On a surgical robot a cable bundle has to be led along under a swinging arm without touching it. The support bolts up against the lower face of a bracket 11 mm thick, which has two M3 threads in its middle, 28 mm apart. The bundle, about 10 mm across, runs square to that row of screws, 12 mm outside the outer one, and needs tying down at about 50 and 90 mm from the row. Ties are 2.5 mm wide. The arm turns about an axis 52 mm above the bracket's lower face and sweeps a radius of 50 mm. Allow 10 N at the far end for the cables and a careless hand. Make four a year.

Nothing here needs a bend: a flat plate under the bracket already clears the arm by 2 mm. I laser-cut it from 3 mm 5052 sheet, 109 × 45 mm, with 4 mm corners. Those alone don't spare the cables: the bundle's middle runs only 4 mm outside the long edge, so the ties draw it onto the lower rim, which the laser leaves sharp. The rims of the outline and of the slots are therefore rounded to 0.5 mm on both faces, by hand with a file and emery cloth.

It sticks out 98 mm past the bracket. With 10 N at the end the stress there is 10 × 98 / 67.5 = 15 MPa, and the plate sags 0.4 mm, well away from the arm.

Slots of 7 × 3 mm lie 49.5 and 89.5 mm from the screws, with a spare at 61.5. They leave a 3.5 mm strip along the edge, so a tie goes through the slot, round the edge and round the bundle. Two 3.4 mm holes take the M3 screws from below.

The part in CadQuery (millimetres):

```python
"""Cable tray, the right way up: its top face, z = 3, lies against the bracket.

x runs along the bundle, with the row of screws at x = -61.5; y = 0 is under the arm's axis, and the bundle runs at y = -52."""

import cadquery as cq

METRIC = {1.6: (0.35, 1.8, 3.5, 3, 1.6, 1.5), 2: (0.4, 2.4, 4.3, 3.8, 2, 1.5), 2.5: (0.45, 2.9, 5, 4.5, 2.5, 2), 3: (0.5, 3.4, 6, 5.5, 3, 2.5),
          4: (0.7, 4.5, 8, 7, 4, 3), 5: (0.8, 5.5, 9.5, 8.5, 5, 4), 6: (1, 6.6, 11, 10, 6, 5)}
EAR_X = (-67, -56)
TRAY_SCREWS = (-40, -12)
TRAY_X, TRAY_Y, TRAY_T, TRAY_SLOTS = (-67, 42), (-48, -3), 3, (-12, 0, 28)


result = (
    cq.Workplane("XY", origin=(sum(TRAY_X) / 2, sum(TRAY_Y) / 2, 0))
    .box(TRAY_X[1] - TRAY_X[0], TRAY_Y[1] - TRAY_Y[0], TRAY_T, centered=(True, True, False))
    .edges("|Z").fillet(4)
    .faces(">Z").workplane(origin=(0, 0, 0))
    .pushPoints([(x, TRAY_Y[0] + 5) for x in TRAY_SLOTS])
    .slot2D(7, 3)
    .cutThruAll()
    .faces("|Z").edges().fillet(0.5)  # the rims of the outline and the slots, on which the cables and ties bear
    .faces(">Z").workplane(origin=(0, 0, 0))
    .pushPoints([(sum(EAR_X) / 2, y) for y in TRAY_SCREWS])
    .hole(METRIC[3][1])
)
```
